Design the foot that ties a 420 kg robot station to a concrete floor. Four are used on each station, 1,200 a year.

- It bolts to an upright wall of the base, over a loose steel pad. From the floor and the pad's middle, the wall offers four M10 threads: 20 mm to each side, at heights of 31 and 55 mm. Bolts have washers of 20 mm diameter.
- One M16 floor anchor goes through it. The hole in the concrete is drilled on site through the foot, and the anchor's washer is 30 mm across.
- Worst load: 1.5 kN upward at the pad, when the arm stops hard.
- It may stand out 75 mm from the pad at most, so that nobody trips, and stay below 120 mm in height.
- Indoor packing hall, floors mopped wet.

An upright face and a floor are joined most simply by an angle. I cut it by laser from 6 mm S235, fold it once with an inside radius of 8, and powder coat it against the wet floor.

It is 80 mm wide, 70 high and stands out 60. The anchor's hole, 17.5 mm, lies 39 mm from the pad: its washer then clears the bend by 10 mm and stays 6 inside the edge, and the drill passes the M10 heads. The lower bolts' washers end 7 mm above the bend, so they lie flat.

Uplift bends the upright leg. At the lower bolt row the two 11 mm holes leave 58 mm of width, and 1.5 kN × 36 mm gives 155 MPa there, taken without help from the pad behind. That is two thirds of the steel's yield, so 6 mm is enough.

The part in CadQuery (millimetres):

```python
"""Anchor foot."""

import cadquery as cq

CLEAR = {3: 3.4, 4: 4.5, 5: 5.5, 6: 6.6, 8: 9, 10: 11, 12: 13.5, 16: 17.5}
ANCHOR_LONG = 60
ANCHOR_HIGH = 70
ANCHOR_WIDE = 80
ANCHOR_SHEET = 6
ANCHOR_BEND = 8
ANCHOR_BOLTS = [(side * 20, z) for z in (31, 55) for side in (-1, 1)]


foot = (
    cq.Workplane("XZ")
    .polyline([
        (0, 0),
        (ANCHOR_LONG, 0),
        (ANCHOR_LONG, ANCHOR_SHEET),
        (ANCHOR_SHEET, ANCHOR_SHEET),
        (ANCHOR_SHEET, ANCHOR_HIGH),
        (0, ANCHOR_HIGH),
    ])
    .close()
    .extrude(ANCHOR_WIDE / 2, both=True)
    .edges(cq.selectors.NearestToPointSelector((ANCHOR_SHEET, 0, ANCHOR_SHEET)))
    .fillet(ANCHOR_BEND)
    .edges(cq.selectors.NearestToPointSelector((0, 0, 0)))
    .fillet(ANCHOR_BEND + ANCHOR_SHEET)
)

bolt_holes = cq.Workplane("YZ").pushPoints(ANCHOR_BOLTS).circle(CLEAR[10] / 2).extrude(ANCHOR_SHEET)
anchor_hole = cq.Workplane("XY").center(ANCHOR_LONG - 21, 0).circle(CLEAR[16] / 2).extrude(ANCHOR_SHEET)

result = foot.cut(bolt_holes).cut(anchor_hole)
```
